Pivot for the hinged fingertip on the moving jaw of a prosthetic claw. It comes out whenever the claw's cords are changed, so a hand tool must free it from the back.

Interfaces, measured from the outer face of the front ear:
- The fingertip has two nylon ears with 4 mm reamed holes in line. Their outer faces are 31 mm apart, and the gap between them is 18.6 mm.
- The jaw's tongue, 18 mm wide with a 4.2 mm hole, turns in that gap and must stay free.
- The front ear holds a threaded M3 insert, 4 mm long, flush with its outer face.

Nothing may stand out at either end, or it will scratch what the claw holds. Grip and springs together load the pivot with up to 250 N across it. It meets sweat and dishwater. 40 a year.

A plain pin would need a press fit or a clip, and both are awkward to undo. This one screws into the insert from the back, so a screwdriver is enough.

The shank is 3.9 mm in diameter and slides through the 4 mm holes. It is 27 mm long, and with the 4 mm of M3 end it fills the 31 mm over the ears exactly, so it is flush at both. The step between shank and thread seats on the insert. That stops the pin there, and tightening it cannot pinch the ears on the tongue. The tongue rubs on the shank as it turns and could unscrew it, so the thread goes in with low-strength thread-locker, which a screwdriver still undoes.

In double shear each side carries 125 N on 11.9 mm², about 10 MPa. Bending asks far more. The insert leaves the shank only 2.2 mm of the front ear, with play, so the thread may carry that side alone. It bears 14 mm from the tongue's middle, and the back ear 12.4 mm from it, which puts 117.4 N on the thread and 132.6 N on the back ear. With the load spread over the 18 mm tongue, the moment at the middle is 132.6 × 12.4 − 125 × 4.5 = 1082 N mm. On a section modulus of 5.82 mm³ that makes 186 MPa. The relief beside the step is weaker: 117.4 × 2.5 = 294 N mm on 1.194 mm³ makes 246 MPa. Annealed 303 yields at about 240 MPa, which is too little there, so the bar must be cold-drawn. That yields at about 415 MPa, and the pin holds with a factor of 1.7. A relief of 2.3 mm diameter, 1 mm long, lets the thread run out so that the step seats squarely. A slot 1 mm wide and 1.2 mm deep takes the blade, and both ends are chamfered to find their holes.

Cold-drawn stainless 303 turns and threads easily from bar and stands the wet.

The part in build123d (millimetres):

```python
"""Moving tip pin. Its origin is on the step that seats on the insert, 4 mm inside the front ear's outer face; Z points out through that ear."""

from build123d import *

FAR = 120
TIP_PIN = 4
TIP_PIN_FIT, TIP_PIN_THREAD, TIP_PIN_RELIEF = TIP_PIN - 0.1, (3, 0.5, 4), (2.3, 1)  # it screws from the back into an insert in the front ear: M3, pitch, length
TIP_PIN_SLOT, TIP_PIN_LEAD = (1, 1.2), 0.4  # for a screwdriver; its chamfers
MOVING_EAR = 15.5
UP, DOWN = (Align.CENTER, Align.CENTER, Align.MIN), (Align.CENTER, Align.CENTER, Align.MAX)
CUT = Mode.SUBTRACT


def tip_pin_shank(ear):
    return 2 * ear - TIP_PIN_THREAD[2]


ear = MOVING_EAR

(thread_d, _, thread_l), (relief_d, relief_w), shank = TIP_PIN_THREAD, TIP_PIN_RELIEF, tip_pin_shank(ear)
with BuildPart() as pin:
    Cylinder(TIP_PIN_FIT / 2, shank, align=DOWN)
    chamfer(pin.edges().filter_by(GeomType.CIRCLE), TIP_PIN_LEAD / 2)
    Cylinder(relief_d / 2, relief_w, align=UP)
    with Locations((0, 0, relief_w)):
        Cylinder(thread_d / 2, thread_l - relief_w, align=UP)
    chamfer(pin.edges().group_by(Axis.Z)[-1], TIP_PIN_LEAD)
    with Locations((0, 0, -shank)):
        Box(FAR, TIP_PIN_SLOT[0], 2 * TIP_PIN_SLOT[1], mode=CUT)

result = pin.part
```
